A swinging arm is driven through this rod, whose lower end follows a moving groove while the arm slides up and down along it. Heights are from the centre of the groove's round section.

1. The groove is 4.763 mm across, in greased acetal.
2. The arm's bronze bush has a 4.763 mm bore and is 30 mm long. It travels between 13.9 and 104.4 mm.
3. A 0.76 mm sheet flag lies at 105.4 mm and must not turn on the rod. A 5 mm spring guide with an M3 thread, 6 mm deep, holds it down.
4. The spring presses down with 3 to 5.7 N. The groove pushes sideways with up to 13 N.
5. It must last a million strokes; 400 a year.

The groove and the bush have the same diameter, so one plain rod serves both. It is 4.72 mm across, 0.04 under the bore, and its lower end is rounded to a half ball of the same diameter. With no neck above the ball, the whole section resists bending.

The worst case is the arm at the top, with the bush 74 mm above the ball. Then 13 N gives 960 N·mm, and 93 MPa in the rod. Hardened 420 stainless takes that easily, and it can be ground for the bush. I turn it, harden it and grind the sliding length.

The shoulder is at 105.4 mm, 1 mm above the bush's highest place. Two flats 3.2 mm apart key the flag. They are 0.1 mm shorter than the flag is thick, so the spring guide clamps the flag and not the rod. An M3 stud with a thread relief finishes the top.

The part in CadQuery (millimetres):

```python
"""Follower rod. From the ball's centre up."""

import math

import cadquery as cq

TAP_DRILL = {2: 1.6, 2.5: 2.05, 3: 2.5, 4: 3.3}
LEAD_IN = 0.3
RUN = 0.04  # off a sliding rod
FLAG_T = 0.76
LIFT_RANGE = (-50, 10.5)
CAM_Z = 37
GROOVE_D, BALL_HEIGHT = 4.763, 20.6  # the ball's centre above the cam's axis
ARM_Z = 127.5
ARM_H = 15
ARM_TOP = ARM_Z + ARM_H
TAIL_BUSH_RISE = 9
FLAG_STUD_L = 5.5
TONGUE_L = FLAG_T - 0.1
STUD_RELIEF = 1.3
ROD_D, ROD_STUD, ROD_FLATS = GROOVE_D - RUN, 3, 3.2  # stud and flats
LIFT_FLAG_Z = ARM_TOP + TAIL_BUSH_RISE + LIFT_RANGE[1] + 1
ROD_SHOULDER = LIFT_FLAG_Z - CAM_Z - BALL_HEIGHT


def flats(across, z0, z1):
    """Two flats on a rod, which key a piece of sheet."""
    return (
        cq.Workplane("XY", origin=(0, 0, z0))
        .pushPoints([(0, side * 0.75 * across) for side in (-1, 1)])
        .rect(2 * across, across / 2)
        .extrude(z1 - z0)
    )


def stud_neck(m):
    return TAP_DRILL[m] - 0.15


def stud_corners(m, shoulder):
    """A flag's stud with its thread relief, from the tongue that stands on the shoulder."""
    root, top = shoulder + TONGUE_L, shoulder + FLAG_STUD_L
    return [(stud_neck(m) / 2, root), (stud_neck(m) / 2, root + STUD_RELIEF), (m / 2, root + STUD_RELIEF), (m / 2, top - LEAD_IN), (m / 2 - LEAD_IN, top), (0, top)]


ball, tongue = ROD_D / 2, ROD_SHOULDER + TONGUE_L
rod = (
    cq.Workplane("XZ")
    .moveTo(0, -ball)
    .threePointArc((ball * math.sqrt(0.5), -ball * math.sqrt(0.5)), (ball, 0))
    .polyline([(ball, tongue), *stud_corners(ROD_STUD, ROD_SHOULDER)], includeCurrent=True)
    .close()
    .revolve(360, (0, 0), (0, 1))
    .cut(flats(ROD_FLATS, ROD_SHOULDER, tongue))
)

result = rod
```
